A glass disc, 24 mm across, closes the front of an underwater lamp and lies flush with the end of the lamp's body. The sea holds it on its seat during a dive, but in air it could be knocked loose or pushed out by warm air inside. This part keeps it in. The body has an M34 x 1 outside thread over its last 9 mm and a 3 mm wide groove behind that, and is 36 mm in diameter further back. The light leaves from a 20 mm reflector behind the 8 mm glass and spreads as it goes. The lamp's axis is 23 mm above a mounting plate. The part comes off by hand when the glass is changed, and it lives in seawater against an aluminium body. The lamps of a year's vehicles take 100.

Since the sea seats the glass, this ring only resists light outward pushes, and it can be slim. It is turned from 6061-T6 and hard anodised, the same metal as the lamp body, so the two don't form a galvanic pair.

The outside is 40 mm, which leaves 3 mm of wall over the M34 thread (2.6 mm under the knurl's grooves) and 3 mm below it to the mounting plate. A short relief behind the lip lets the thread run out, so the lip can reach the body's end.

The lip is 2.5 mm thick with an opening of 21 mm. It covers the outer 1.5 mm of the glass all round and stays clear of the 20 mm reflector. From there it flares to 24 mm at the front, so the edge cuts off less of the spreading beam. The outer front edge has a 1.5 mm chamfer against nets.

Wet fingers would slip on a smooth outside, the more so once salt has set in the thread. So the ring has a cut straight knurl of 1 mm pitch over the 9.5 mm between its outer chamfers, where the grooves run out. They are 0.4 mm deep and leave crests 0.2 mm wide, since hard anodising is weak on sharp edges. The thread is greased at each fitting.

CAD program (build123d, mm):

```python
"""Lamp bezel. z runs forward along the lamp's axis from the back of its body, whose front end is at z = 60."""

from build123d import *

LAMP_L = 60
LAMP_THREAD = (34, 1, 9)
LED_D = 20
BEZEL_D = 40
BEZEL_LIP = 2.5
KNURL = (126, 0.4)  # straight grooves at 1 mm pitch, and their depth


def turned(*profile):
    """Revolves a half section of (radius, z) points about z, in the part that is being built."""
    with BuildSketch(Plane.XZ, mode=Mode.PRIVATE) as section:
        Polygon(*profile, align=None)
    revolve(section.sketch, Axis.Z)


LAMP_THREAD_Z = LAMP_L - LAMP_THREAD[2]

r, thread, top, lip = BEZEL_D / 2, LAMP_THREAD[0] / 2, LAMP_L + BEZEL_LIP, LED_D / 2 + 0.5
with BuildPart() as bezel:
    turned((thread, LAMP_THREAD_Z), (r - 0.5, LAMP_THREAD_Z), (r, LAMP_THREAD_Z + 0.5), (r, top - 1.5), (r - 1.5, top), (lip + 1.5, top), (lip, top - 1.5), (lip, LAMP_L), (thread + 0.2, LAMP_L), (thread + 0.2, LAMP_L - 2.5), (thread, LAMP_L - 2.5))
    with BuildSketch(Plane.XY.offset(LAMP_THREAD_Z)):
        with PolarLocations(r, KNURL[0], 180 / KNURL[0]):
            Rectangle(KNURL[1] * 2**0.5, KNURL[1] * 2**0.5, rotation=45)  # its inner corner cuts the groove
    extrude(amount=top - LAMP_THREAD_Z, mode=Mode.SUBTRACT)

result = bezel.part
```
